- Place: the body side of a humanoid's left upper arm. It covers the arm's link and encloses the elbow motor.
- Datum: elbow axis and arm centreline; x outward from the body, y backward, heights above the axis; mm.
- Elbow motor: 60 in diameter around the elbow axis, with its rear at x = −29. A 30 mm boss goes on to x = −36.
- Motor's lead: three 1.3 wires, together 4 wide in y, come down the centreline to height 66, cross to x = −26 and enter the motor from above. They are connected before this shell goes on.
- Arm link: a plate from x = 20 to 28, with 3.4 holes at y = ±9, height 72.
- Outer shell: meets this one at x = 0, 78 to 80 wide in y over most of the arm. Behind the plate it takes 6 of a 2.9 × 16 tapping screw.
- Above: a fixed drum of 64.2 diameter reaches down to height 97.5, and this arm turns 90° each way around it. The drum's flange and screws end at height 148. Two fixed skirts of the shoulder, 38.5 to 40.5 in front of the centreline and behind it, end at height 147.
- The forearm folds forward by 135° and leaves a 71 mm circle free around the axis.
- No working load. 100 a year.

The elbow motor is wider than the arm's lower end, so the shell grows a barrel around it. Its outside is 68 mm, which leaves 1.5 mm to the forearm's circle. Inside it is 63 mm, 1.5 mm clear of the motor all round. The barrel's end narrows as a cone and closes at x = −39.5, with 1 mm left before the motor's boss.

A folded forearm stands 45° from the upper arm. I cut the front away at 22.3°, about half of that, so the limbs share the fold.

The top stops at height 146, 2 mm under the drum's screws and 1 mm under the shoulder's skirts. Two 12 mm posts reach the link plate. Their screw heads seat 2 mm before it: 2 mm of post, 8 mm of plate and 6 mm in the outer shell use up the 16 mm screw.

Powder-printed PA12, 2.5 mm thick (3.7 mm in the raised cuff above the elbow) and painted, joins barrel and sleeve in one piece.

CAD program (CadQuery, mm):

```python
"""Upper arm inner left. The origin is on the arm's centreline, 197 above the elbow axis, which lies at z = -197."""

import math
import cadquery as cq

UPPER_ARM = 197
GAP = 0.5
WALL = 2.5
SEAM = 0.15
CLEARANCE = {2.5: 2.9, 3: 3.4, 4: 4.5, 5: 5.5, 6: 6.6}
STOUT_PILLAR = 12
TAPPING_LENGTH = 16
ARM_WEB = (20, 28)
ARM_PILLARS = [(9, -125), (-9, -125)]
BICEPS = [(51, -39, 40, -39, 39, 2.2, 0), (75, -40, 40, -40, 40, 2.3, 0), (110, -39, 40, -39, 40, 2.5, 0), (140, -37, 39, -37, 40, 2.7, 0), (158, -33, 35, -33, 37, 2.7, 0)]
ELBOW_R, ELBOW_IN, CREASE = 34, -39.5, 22.3
CUFF = [(-50, -104), (50, -146), (50, -170), (-50, -170)]


def polar(radius, angle):
    return radius * math.cos(math.radians(angle)), radius * math.sin(math.radians(angle))


def block(x0, x1, y0, y1, z0, z1):
    return cq.Workplane("XY").box(x1 - x0, y1 - y0, z1 - z0, centered=False).translate((x0, y0, z0))


def section(depth, y0, y1, x0, x1, n, mid, half):
    """The outline across the arm at depth below the origin: y0 to y1 wide at x = mid, x0 to x1 high. n: 2 an ellipse, 3 full, 6 nearly square."""
    y, reach, edges = (y0 + y1) / 2, (y1 - y0) / 2, []
    turns = [k * math.pi / 200 for k in range(201)]
    rise = [abs(math.sin(t)) ** (2 / n) if 0 < k < 200 else 0 for k, t in enumerate(turns)]
    for high in [x0 - mid] if half else [x1 - mid, x0 - mid]:
        fine = [(mid + high * r, y + reach * math.copysign(abs(math.cos(t)) ** (2 / n), math.cos(t))) for t, r in zip(turns, rise)]
        run = [0]
        for p, q in zip(fine, fine[1:]):
            run.append(run[-1] + math.dist(p, q))
        points = [fine[0]]
        for k in range(1, 12):
            s = run[-1] * k / 12
            i = sum(r <= s for r in run) - 1
            points.append(tuple(p + (q - p) * (s - run[i]) / (run[i + 1] - run[i]) for p, q in zip(fine[i], fine[i + 1])))
        points.append(fine[-1])
        ways = [cq.Vector(math.copysign(run[-1] / 12, way * high), 0, 0) for way in (1, -1)]
        edges.append(cq.Edge.makeSpline([cq.Vector(*p, -depth) for p in points], tangents=ways, parameters=list(range(13)), scale=False))
    if half:
        edges.append(cq.Edge.makeLine(cq.Vector(mid, y0, -depth), cq.Vector(mid, y1, -depth)))
    return cq.Wire.assembleEdges(edges)


def even(rows):
    """Rows at even steps, on curves that pass through the given ones and never overshoot them."""
    steps = [math.hypot(b[0] - a[0], max(abs(v - u) for u, v in zip(a[1:5], b[1:5]))) for a, b in zip(rows, rows[1:])]
    rates = [[(v - u) / h for u, v in zip(a, b)] for a, b, h in zip(rows, rows[1:], steps)]
    slopes = [rates[0], *([2 * p * q / (p + q) if p * q > 0 else 0 for p, q in zip(a, b)] for a, b in zip(rates, rates[1:])), rates[-1]]
    out, count = [], min(max(round(sum(steps) / 15), 8), 24)
    for i in range(count):
        s, k = i * sum(steps) / (count - 1), 0
        while k < len(steps) - 1 and s > steps[k]:
            s, k = s - steps[k], k + 1
        t, h = s / steps[k], steps[k]
        out.append([(1 + 2 * t) * (1 - t) ** 2 * a + t * (1 - t) ** 2 * h * p + t * t * (3 - 2 * t) * b + t * t * (t - 1) * h * q for a, b, p, q in zip(rows[k], rows[k + 1], slopes[k], slopes[k + 1])])
    return out


def body(rows, wall=0.0, half=False):
    """A smooth solid through rows. With wall: the room inside it, which runs past open ends. half: only the half below the widest line."""
    past = 0
    if wall:
        past = math.copysign(1, wall)
        near = [(rows[max(k - 1, 0)], rows[min(k + 1, len(rows) - 1)]) for k in range(len(rows))]
        rows = [(r[0], *(r[i] + wall * math.hypot(1, (b[i] - a[i]) / (b[0] - a[0])) * (1 if i % 2 else -1) for i in range(1, 5)), *r[5:]) for r, (a, b) in zip(rows, near)]
    first, last = (rows[0][0] - past, *rows[0][1:]), (rows[-1][0] + past, *rows[-1][1:])
    rows = even([first, *rows[1:-1], last])
    wires = [section(*r[:6], r[6] + (past if half else 0), half) for r in rows]
    return cq.Workplane(obj=cq.Solid.makeLoft(wires))


def pillars(start, end, diameter):
    return cq.Workplane("YZ", origin=(start, 0, 0)).pushPoints(ARM_PILLARS).circle(diameter / 2).extrude(end - start)


def crease(wall=0.0):
    """What the limb gives up on its front so that the elbow folds."""
    y, z = polar(200, 90 + CREASE)
    shift = wall / math.cos(math.radians(CREASE))
    corners = [(shift, -UPPER_ARM), (y + shift, z - UPPER_ARM), (-200, z - UPPER_ARM), (-200, -UPPER_ARM)]
    return cq.Workplane("YZ").polyline(corners).close().extrude(60, both=True)


def cuff():
    return body(BICEPS, -1.2).intersect(cq.Workplane("YZ").polyline(CUFF).close().extrude(-60))


def biceps_body(wall=0.0):
    """The inner half carries the housing of the elbow's drive."""
    end, barrel, mouth = -BICEPS[-1][0], ELBOW_R - wall, ARM_WEB[0] - GAP + bool(wall)
    part = body(BICEPS, wall, half=True)
    if wall:
        part = part.cut(block(-60, 60, -60, 60, -200, end + wall))
    else:
        part = part.union(cuff())
    housing = (
        cq.Workplane("XY", origin=(0, 0, -UPPER_ARM))
        .polyline([(mouth, 0), (mouth, barrel), (ELBOW_IN + 7 + wall / 2, barrel), (ELBOW_IN + wall, barrel - 13), (ELBOW_IN + wall, 0)])
        .close()
        .revolve(360, (0, 0, 0), (1, 0, 0))
    )
    return (
        part.union(block(ELBOW_IN + 9 + wall, int(bool(wall)), -14 + wall, 24 - wall, -UPPER_ARM, end + 12))
        .union(block(-2, mouth, -14 + wall, 24 - wall, -UPPER_ARM, end - 2 * SEAM + 3 * wall))
        .cut(crease(wall))
        .union(housing)
    )


def make_upper_arm_inner_left():
    web = ARM_WEB[0]
    grip = TAPPING_LENGTH - 6 - (ARM_WEB[1] - ARM_WEB[0])
    room = biceps_body(WALL).cut(pillars(web - 80, web, STOUT_PILLAR))
    return (
        biceps_body()
        .cut(room)
        .union(pillars(-1, web, STOUT_PILLAR))
        # Holes for screws whose heads lie grip short of the pillars' ends
        .cut(pillars(web - grip - 1, web + 1, CLEARANCE[3]))
        .cut(pillars(web - grip - 150, web - grip, 7))
    )


result = make_upper_arm_inner_left()
```
